- Fixes one landing leg under a drone's frame plate.
- Datum: where the leg's axis meets the plate's underside; x outboard, y to the tail.
- Plate: 2.5 mm thick, with 4.5 mm holes at x -7 and 11, y ±17. M4 x 12 screws come from above.
- Leg: tube, 18 mm outside, leaning outboard by 22°. Its end lies 10.3 mm down its axis, and an M3 bolt crosses it fore and aft at 30 mm.
- A belly fairing 10 mm below the plate leaves an opening from x -19 to 30 and y ±24.
- Hard landing: 232 N upward at the skid, 165 mm outboard of the datum.
- Legs are changed in the field with hand tools.
- Mud and spray. 1,200 a year.

The 22° lean has to be built in somewhere, and a milled 6061 block does it in one piece: flat on top, bored at an angle.

The socket is 25 mm across and reaches 42 mm down the leg, so it holds nearly 32 mm of tube. The bore is 18.15 mm, an easy fit for changing legs. It stops 10 mm down the leg's axis, 0.3 mm above the tube's end. The M3 bolt lets the tube rise only 0.2 mm in the 3.2 mm holes of tube and socket, so the bolt, not the floor, takes the push of a landing: 232 × cos 22° = 215 N, about 21 N/mm² over its two sections of 5 mm², which is little for a steel bolt. The M3 cross hole runs fore and aft, where landing bends the tube least.

A flange of 32 x 44 mm spreads the load and still passes the fairing's opening. On landing the socket tips about its outboard edge, and the two inboard screws hold it: 232 × 147 / 24 / 2, about 700 N each. At its thinner, outboard screws the flange is 10 mm deep, so all four M4 threads engage 9.5 mm.

CAD program (OpenSCAD, mm):

```openscad
// Leg socket. Its flat top lies against the bottom plate, at z = 0.

$fn = 96;
eps = 0.01;

SIDES = [1, -1];

LEG_LEAN = 22;
LEG_D = 18;
CROSS_HOLE = 3.2;  // for the M3 screws that pin a tube
SOCKET_SCREWS = [for (x = [-7, 11], side = SIDES) [x, side * 17]];

// down the leg from the plate
LEG_SOCKET_D = 25;
LEG_SOCKET_L = 42;
LEG_FLANGE = [32, 44, 13.5];
LEG_FLOOR = 10;
LEG_BOLT = 30;
LEG_BORE = LEG_D + 0.15;

module rounded_rectangle(size, radius) {
    offset(r = radius)
        square([size[0] - 2 * radius, size[1] - 2 * radius], center = true);
}

// Points z down the leg, away from the plate.
module down_the_leg() {
    rotate([0, 180 - LEG_LEAN, 0])
        children();
}

module body() {
    translate([0, 0, -10])
        linear_extrude(10 + LEG_FLANGE[2])
            rounded_rectangle([LEG_FLANGE[0], LEG_FLANGE[1]], 5);
    cylinder(d = LEG_SOCKET_D, h = LEG_SOCKET_L);
}

module leg_bore() {
    translate([0, 0, LEG_FLOOR])
        cylinder(d = LEG_BORE, h = LEG_SOCKET_L);

    // A 45 degree lead-in at the mouth of the bore.
    translate([0, 0, LEG_SOCKET_L - 0.5])
        cylinder(r1 = LEG_BORE / 2, r2 = LEG_BORE / 2 + 0.5 + eps, h = 0.5 + eps);
}

module socket() {
    difference() {
        down_the_leg() body();

        // flat top
        translate([-50, -50, 0])
            cube([100, 100, 50]);

        down_the_leg() {
            leg_bore();
            translate([0, 0, LEG_BOLT])
                rotate([90, 0, 0])
                    cylinder(d = CROSS_HOLE, h = 2 * LEG_SOCKET_D, center = true);
        }

        for (p = SOCKET_SCREWS)
            translate([p[0], p[1], -20])
                cylinder(d = 4, h = 20 + eps);
    }
}

socket();
```
